A syringe screws into this upstream half of a disposable filter, which spreads the sample over a membrane 13 mm across, 0.2 mm thick, lying at z = 0 in a polypropylene outlet half. The outlet half's wall is 13.2 mm across inside up to z = 0.35, opens at 45° to 13.7 mm at z = 0.6 and ends at z = 0.9; this part must close it tight and squeeze the membrane's edge by 20%, leaving at least 0.9 cm² open, while a rim wraps its 15.5 mm edge up to z = 1.65 and leaves an 11.2 mm window at z = 1.8. The inlet is a female Luer lock (mouth 4.270–4.315 mm, 6% taper, at least 7.5 mm deep, lugs 7.73–7.83 mm across) for a cone entering up to 6.5 mm and thread crests 7.0 mm across; it takes 6 bar, 15 bar once, a 35 N pull, solvents, 121 °C steam and a drawn-back plunger, at 5,000,000 a year.

Polypropylene, the outlet half's own polymer, lets the two be welded ultrasonically. A 13.6 mm spigot overlaps the 13.2 mm wall by 0.2 mm a side, which melts as it sinks. The flange stops on the wall at z = 0.9 and leaves the land at z = 0.16, the 20% squeeze. The land begins at 11.8 mm across, so 1.09 cm² stays open.

The mouth is at z = 8.3, so a cone 6.5 mm in ends 1.6 mm above the membrane. Eight ribs, 0.15 mm high, spread the flow and catch the membrane if suction lifts it.

Each lug is about 3.4 mm wide and 1.1 mm thick at its root. With 17.5 N acting 0.6 mm out, it bends at about 15 MPa.

The part is injection moulded with a pin for the socket and two slides for hub and lugs. The disc's face rises slightly toward the hub so that the slides draw.

CAD program (CadQuery, mm):

```python
"""Inlet half."""

from math import acos, cos, radians, sin, tan
import cadquery as cq

DRAFT = tan(radians(1))
STEP_DRAFT = 0.05  # lean of each low step
LUER_TAPER = 0.06  # ISO 80369-7, on the diameter
MEMBRANE_T = 0.2  # with its backing fleece
OPEN_D = 11.8  # 1.09 cm2 of open membrane
PINCH_Z = 0.8 * MEMBRANE_T  # the inlet's land squeezes it by 20% when the halves have bottomed
LAND_EDGE_R = 0.1
WINDOW_D = 11.2
FLANGE_D = 15.5
FLANGE_EDGE_R = 0.2
STEP_FILLET = 0.15
JOINT_Z = 0.9  # the inlet's flange bottoms on the outlet's wall, and this stop sets the pinch
SEAT_D = 13.2  # it centres the membrane
SHEAR = 0.2  # the weld's interference, a side
SPIGOT_D = SEAT_D + 2 * SHEAR
CEILING_Z = 0.45
INLET_FLANGE_Z = 1.65
INLET_FACE_Z = 1.8
LEDGE_W = 0.2  # the fine ring round the window, on which the rim's mould shuts
LEDGE_STEP = 0.05
HUB_ROOT_Z = 1.95  # the face rises toward the hub, so that the mould's slides draw
HUB_ROOT_D = 6.3
HUB_FILLET = 0.4
HUB_D = 6.2
MOUTH_Z = 8.3
MOUTH_D = 4.3
MOUTH_CHAMFER = 0.1
LUG_SPAN = 7.78
LUG_W = 3.5
LUG_T = 1.1
LUG_NOSE = 15  # degrees, the lead-in
LUG_FLANK = 25  # degrees, on the side that the syringe's thread bears on
LUG_DRAFT = 1
LUG_CORNER_R = 0.3
RIBS = 8
RIB_W = 0.5
RIB_H = 0.15
RIB_START_R = 2.3
RIB_END_R = 6  # in the pinch land
RIB_DRAFT = 10
JOINT = (FLANGE_D / 2 - STEP_DRAFT, JOINT_Z)
INLET_EDGE = [
    (WINDOW_D / 2, INLET_FACE_Z),
    (WINDOW_D / 2 + STEP_DRAFT, INLET_FLANGE_Z + STEP_DRAFT),
    (FLANGE_D / 2, INLET_FLANGE_Z),
]


def corner(point):
    """Selects the vertex of a section at this (r, z)."""
    return cq.selectors.NearestToPointSelector(point)


mouth, hub_root = (MOUTH_D / 2, MOUTH_Z), (HUB_ROOT_D / 2, HUB_ROOT_Z)
ledge_r = WINDOW_D / 2 - LEDGE_W
ledge = [(ledge_r - STEP_DRAFT, INLET_FACE_Z + LEDGE_STEP), (ledge_r, INLET_FACE_Z)]
spigot = [(SPIGOT_D / 2 + (JOINT_Z - PINCH_Z) * DRAFT, JOINT_Z), (SPIGOT_D / 2, PINCH_Z)]
land_edge, land_root = (OPEN_D / 2, PINCH_Z), (OPEN_D / 2 - STEP_DRAFT, CEILING_Z)
throat_d = MOUTH_D - LUER_TAPER * (MOUTH_Z - CEILING_Z)

# Two lugs for the syringe's two-start collar: their outline, trimmed to the thread's section
lug_r = LUG_SPAN / 2
lug_angle = radians(90 - LUG_DRAFT) - acos(LUG_W / 2 * cos(radians(LUG_DRAFT)) / lug_r)
lug_x, lug_y = lug_r * cos(lug_angle), lug_r * sin(lug_angle)
thread = (
    cq.Workplane("YZ")
    .polyline([
        (HUB_D / 2, MOUTH_Z),
        (HUB_D / 2 + LUG_T, MOUTH_Z - LUG_T * tan(radians(LUG_NOSE))),
        (HUB_D / 2 + LUG_T, MOUTH_Z - LUG_T + LUG_T * tan(radians(LUG_FLANK))),
        (HUB_D / 2, MOUTH_Z - LUG_T),
    ])
    .close()
    .revolve(360, (0, 0, 0), (0, 1, 0))
)
lugs = (
    cq.Workplane("XY", origin=(0, 0, MOUTH_Z))
    .moveTo(0, -LUG_W / 2)
    .lineTo(lug_x, -lug_y)
    .threePointArc((lug_r, 0), (lug_x, lug_y))
    .lineTo(0, LUG_W / 2)
    .close()
    .extrude(-LUG_T)
    .edges("|Z")
    .edges(">X")
    .fillet(LUG_CORNER_R)
    .mirror("YZ", union=True)
    .intersect(thread)
)

# Hub, disc, flange, spigot and pinch land
section = (
    cq.Sketch()
    .polygon([mouth, (HUB_D / 2, MOUTH_Z), hub_root, *ledge, *INLET_EDGE, JOINT, *spigot, land_edge,
              land_root, (throat_d / 2, CEILING_Z), mouth])
    .vertices(corner(mouth)).chamfer(MOUTH_CHAMFER).reset()
    .vertices(corner(hub_root)).fillet(HUB_FILLET).reset()
    .vertices(corner(land_edge)).fillet(LAND_EDGE_R).reset()
    .vertices(corner(land_root)).fillet(STEP_FILLET).reset()
    .vertices(corner(INLET_EDGE[1])).fillet(STEP_FILLET).reset()
    .vertices(corner(INLET_EDGE[2])).fillet(FLANGE_EDGE_R).reset()
)
half = cq.Workplane("XZ").placeSketch(section).revolve(360, (0, 0, 0), (0, 1, 0))

# Ribs spread the liquid, and catch the membrane if the plunger is drawn back
ribs = (
    cq.Workplane("XY", origin=(0, 0, CEILING_Z))
    .polarArray((RIB_START_R + RIB_END_R) / 2, 0, 360, RIBS)
    .rect(RIB_END_R - RIB_START_R, RIB_W)
    .extrude(-RIB_H, taper=RIB_DRAFT)
)

result = half.union(lugs).union(ribs)
```
